We need a window for the front posts of a book scanner. Each post is 3 mm sheet with a vertical slot, 14 mm wide, whose upper corners have 3 mm radii. A safety light grid looks through it, its beams square to the sheet on the slot's centreline.

- Close the top 160 mm of the slot, flush with the visible face and black like the post. Below that the slot stays open.
- The grid's housing starts 6.5 mm behind the visible face. Behind the sheet, 8 mm is free on either side of the slot and 15 mm above it.
- The beams cross two windows in turn; together they must pass at least 70 % of the infrared.
- If knocked inward, the window must not drop out of the slot.
- Indoor use, temperature swings of 20 K. The post is aluminium.

120 a year.

The window must look black yet pass infrared, so it is infrared-pass acrylic. At about 90 % each, two pass 0.9 x 0.9 = 81 %. The faces that the beams cross stay as cast, since milling would scatter light.

The outline is laser-cut from 5 mm sheet and a rebate is milled along three of its edges. That leaves a land 13.4 mm wide and 3.5 mm deep, which fills the slot with 0.3 mm of play a side. Behind it, a rim 1.5 mm thick overlaps the post by 5 mm at the sides and top. Elastic tape on the rim holds the window, clear of the beams.

The rebate is deeper than the post's 3 mm sheet because the tape between rim and post is 0.5 mm thick. At 3 mm, the tape would set the land back by 0.5 mm; at 3.5 mm, the window comes flush.

Acrylic outgrows aluminium by about 47 millionths per kelvin: over 165 mm and 20 K, 0.16 mm, which play and tape absorb.

The back stands 1.5 mm off the grid. Pushed off its tape, the window meets the housing with 1.5 mm of its land still in the slot. It can then slide down the open slot, though not out of it, and must be taped in afresh.

The model, in build123d:

```python
"""Grid window."""

from build123d import *

PANEL = 3
GRID_SLOT = 14
GRID_SLOT_R = 3
GRID_Z = (89, 885)  # heights of the slot's lower and upper ends
WINDOW_Z, WINDOW_T, WINDOW_RIM, WINDOW_PLAY = 725, 5, 5, 0.3  # the posts' slots are open up to here; above, a flush black window fills them and passes the infrared beams
WINDOW_TAPE = 0.5  # between rim and post; the land is deeper than the sheet by so much, and comes flush
X = Vector(1, 0, 0)
Z = Vector(0, 0, 1)
HERE = Location()


def outline(*corners):
    """A polygon; a third number rounds that corner."""
    with BuildSketch() as sketch:
        Polygon(*[c[:2] for c in corners], align=None)
        for c in corners:
            if len(c) > 2 and c[2]:
                fillet(sketch.vertices().sort_by_distance(c[:2])[0], c[2])
    return sketch.sketch


def along_x(sketch, start, end, mode=Mode.ADD, frame=HERE):
    """Extrudes a sketch drawn in y, z."""
    extrude(frame * (Plane.YZ.offset(start) * sketch), end - start, dir=way_of(frame, X), mode=mode)


def way_of(frame, way=Z):
    return (frame * Pos(way)).position - frame.position


def window_outline(over):
    """The upper end of a post's slot, grown by over at each side and at the top."""
    half, top = GRID_SLOT / 2 + over, GRID_Z[1] - WINDOW_Z + over
    return outline((-half, 0), (half, 0), (half, top, GRID_SLOT_R), (-half, top, GRID_SLOT_R))


with BuildPart() as window:
    along_x(window_outline(WINDOW_RIM), PANEL + WINDOW_TAPE, WINDOW_T)
    along_x(window_outline(-WINDOW_PLAY), 0, PANEL + WINDOW_TAPE)

result = window.part
```
